Both aerials of a small quadcopter are held at its tail by this part, clear of the metal frame and able to give way in a crash. From the craft's middle at ground level, x toward the tail, two hexagonal posts, 3.5 mm across flats, stand at (61.5, ±10.2) between plates at z = 9.5 and z = 29. The lower plate ends at x = 67.8, the upper at x = 70. The control aerial is a T: a rubber hub 3.8 mm across and 14 mm long, wires out to a 55 mm span, and a 1.1 mm coax leaving its middle. It must lie level across the tail. The video aerial has a 2.4 mm stem, with a 1.1 mm coax and its U.FL plug leaving the foot, and must lean back at 34 degrees above level. Propeller tips sweep within 38 mm of (44.5, ±56.6). Each aerial weighs about 1 g. 300 a year; the shop cannot print soft plastics.

The mount has to grip posts and aerials without screws and bend in a crash, so it is moulded in TPU.

Two sleeves slide over the posts. Their round 3.7 mm bores are tighter than the hexagon's 4.0 mm corners, so they grip however the posts stand. The part is 0.2 mm taller than the gap between the plates, and the top plate squeezes it firm.

The control aerial lies at x = 77.4, z = 12 in two open clips with 3.4 mm bores on the 3.8 mm hub. A 3 mm gap between the clips lets the coax swing in from below. A 5 mm eye in each flank passes the hub sideways with the coax folded beside it: 3.8 + 1.1 = 4.9 mm.

The video aerial's stem is pushed into a 6 mm tube at 34 degrees. Its 2.0 mm bore is long and slanted, so it is drilled after moulding. The U.FL plug goes through first; it is about 3 mm wide, so the bore must stretch by half. TPU bears that, but the thin coax may not bear the pull: wet the bore with soapy water and push the plug from behind with a slit tube laid over the coax. This is still to be tried on a first moulding. Sleeve walls taper half a degree for release, and a window opens the outer side of each sleeve.

The part in build123d (millimetres):

```python
"""Tail mount."""

import math
from build123d import *

SOLE, PLATE_T, ARM_T, BAY_H = 2, 2, 3.5, 19.5
Z_ARM = SOLE + PLATE_T
Z_MIDDLE = Z_ARM + ARM_T
Z_BAY = Z_MIDDLE + PLATE_T
Z_TOP = Z_BAY + BAY_H
REAR_POST = (61.5, 10.2)
GRIP = 0.2
DRAFT = 1  # degrees between a sleeve's opposite walls, for release from the mould
SLEEVE_L, SLEEVE_W, SLEEVE_CORNER = 8.4, 7, 2
SLEEVE_WINDOW, SLEEVE_WINDOW_Y = [(56, 13.5), (60.5, 13.5), (62.4, 15.5), (62.4, 21.5), (58.5, 26.5), (56, 26.5)], REAR_POST[1]
SLEEVE_BORE, SLEEVE_LEAD_IN = 3.7, 0.5  # round, so that it grips the standoff's corners however they stand
TAIL_Y, TAIL_WALL, TAIL_TOP = 12.6, 2.4, Z_TOP + GRIP  # the top plate squeezes it as it seats on the standoffs
TAIL_TAPER, TAIL_BEVEL = (66, 74), 1.9  # the flanks draw in from the sleeves to the ears
AERIAL = (77.4, 12)  # the control aerial lies along y
TAIL_SIDE = [(63, Z_BAY, 0), (69, Z_BAY, 0), (77, 7.4, 3), (82.2, 7.4, 4), (82.2, 13.6, 4), (75.8, 20.5, 5), (71, TAIL_TOP, 0), (63, TAIL_TOP, 0)]
TAIL_BACK = [(73, Z_BAY), (75.3, Z_BAY), (75.3, 20.3), (70.6, TAIL_TOP), (68.6, TAIL_TOP), (68.6, 27.2), (73, 19.7)]
AERIAL_EYE = 5
AERIAL_D = 3.8
CRADLE_W, CRADLE_D, CRADLE_MOUTH = 11, 7, 2.6  # a clip on each side of the aerial's coax
MAST_FOOT, MAST_ANGLE, MAST_TUBE_D, MAST_TUBE_L = (71.2, 24), 34, 6, 7.4
MAST = [(2.4, 10), (4, 12), (2.4, 13)]  # diameter and length of stem, sleeve and whip
COAX_NOTCH = 3
BOTTOM = (Align.CENTER, Align.CENTER, Align.MIN)
SIDES = (-1, 1)


def pair(*points):
    """Each point on the left and on the right."""
    return [(x, side * y) for x, y in points for side in SIDES]


def symmetric(half):
    """A whole outline from its right half, listed from nose to tail."""
    return [*half, *[(x, -y, *r) for x, y, *r in reversed(half)]]


def contour(corners, radius=0):
    """A closed outline with rounded corners; a corner's third number is its own radius."""
    with BuildSketch() as shape:
        Polygon(*[c[:2] for c in corners], align=None)
        radii = {c[:2]: c[2] if len(c) > 2 else radius for c in corners}
        for r in sorted(set(radii.values()) - {0}):
            fillet([v for v in shape.vertices() if any(own == r and math.dist(p, (v.X, v.Y)) < 1e-4 for p, own in radii.items())], r)
    return shape.sketch


def side_plane(y):
    """Sketches in (x, z) at that y; the normal points to -y."""
    return Plane.XZ.offset(-y)


MAST_PLANE = Plane((MAST_FOOT[0], 0, MAST_FOOT[1]), x_dir=(0, 1, 0), z_dir=(math.cos(math.radians(MAST_ANGLE)), 0, math.sin(math.radians(MAST_ANGLE))))

flank = REAR_POST[1] + SLEEVE_W / 2
with BuildPart() as tail:
    for side in SIDES:
        with BuildSketch(side_plane(side * flank)):
            add(contour(TAIL_SIDE))
        extrude(amount=side * (flank - TAIL_Y + TAIL_WALL))
        outer = tail.faces().sort_by(Axis.Y)[0 if side < 0 else -1]
        chamfer([e for e in outer.edges() if e.center().X > TAIL_SIDE[1][0]], TAIL_BEVEL)
    with BuildSketch(Plane.XY.offset(TAIL_TOP)) as sleeves:
        with Locations(*pair(REAR_POST)):
            Rectangle(SLEEVE_L, SLEEVE_W)
        chamfer(sleeves.vertices(), SLEEVE_CORNER)
    extrude(amount=Z_BAY - TAIL_TOP, taper=DRAFT / 2)
    with BuildSketch():
        Polygon(*symmetric([(0, flank - GRIP), (TAIL_TAPER[0], flank - GRIP), (TAIL_TAPER[1], TAIL_Y), (2 * AERIAL[0], TAIL_Y)]), align=None)
    extrude(amount=2 * TAIL_TOP, both=True, mode=Mode.INTERSECT)
    with BuildSketch(Plane.XZ):
        add(contour(TAIL_BACK))
    extrude(amount=TAIL_Y - TAIL_WALL, both=True)
    for side in SIDES:
        with BuildSketch(side_plane(side * SLEEVE_WINDOW_Y)):
            add(contour(SLEEVE_WINDOW))
        extrude(amount=-side * SLEEVE_W, mode=Mode.SUBTRACT)
        with BuildSketch(side_plane(side * (TAIL_Y - TAIL_WALL))):  # each eye passes the aerial's hub with the coax folded beside it
            with Locations(AERIAL):
                Circle(AERIAL_EYE / 2)
        extrude(amount=-side * SLEEVE_W, mode=Mode.SUBTRACT)
    with BuildSketch(Plane.XZ):  # cradle of the control aerial
        with Locations(AERIAL):
            Circle(CRADLE_D / 2)
            Circle(AERIAL_D / 2 - GRIP, mode=Mode.SUBTRACT)
            Rectangle(CRADLE_D, CRADLE_MOUTH, MAST_ANGLE, align=(Align.MIN, Align.CENTER), mode=Mode.SUBTRACT)
    extrude(amount=CRADLE_W / 2, both=True)
    with BuildSketch(Plane.XZ):  # the coax swings in from below, between the clips
        with Locations((TAIL_BACK[1][0], AERIAL[1] + COAX_NOTCH / 2)):
            Rectangle(CRADLE_D, CRADLE_D, align=(Align.MAX, Align.MAX))
        with Locations((TAIL_BACK[1][0], AERIAL[1])):
            Rectangle(CRADLE_D, CRADLE_D + 1, align=(Align.MIN, Align.CENTER))
    extrude(amount=COAX_NOTCH / 2, both=True, mode=Mode.SUBTRACT)
    with Locations(MAST_PLANE):  # the tube stretches over the video aerial's plug and stem
        Cylinder(MAST_TUBE_D / 2, MAST_TUBE_L, align=BOTTOM)
    with Locations(MAST_PLANE.offset(MAST_TUBE_L)):
        CounterSinkHole(MAST[0][0] / 2 - GRIP, MAST[0][0] / 2 + GRIP, counter_sink_angle=90)
    with Locations(*[Plane((*p, Z_BAY), z_dir=(0, 0, -1)) for p in pair(REAR_POST)]):
        CounterSinkHole(SLEEVE_BORE / 2, SLEEVE_BORE / 2 + SLEEVE_LEAD_IN, counter_sink_angle=90)

result = tail.part
```
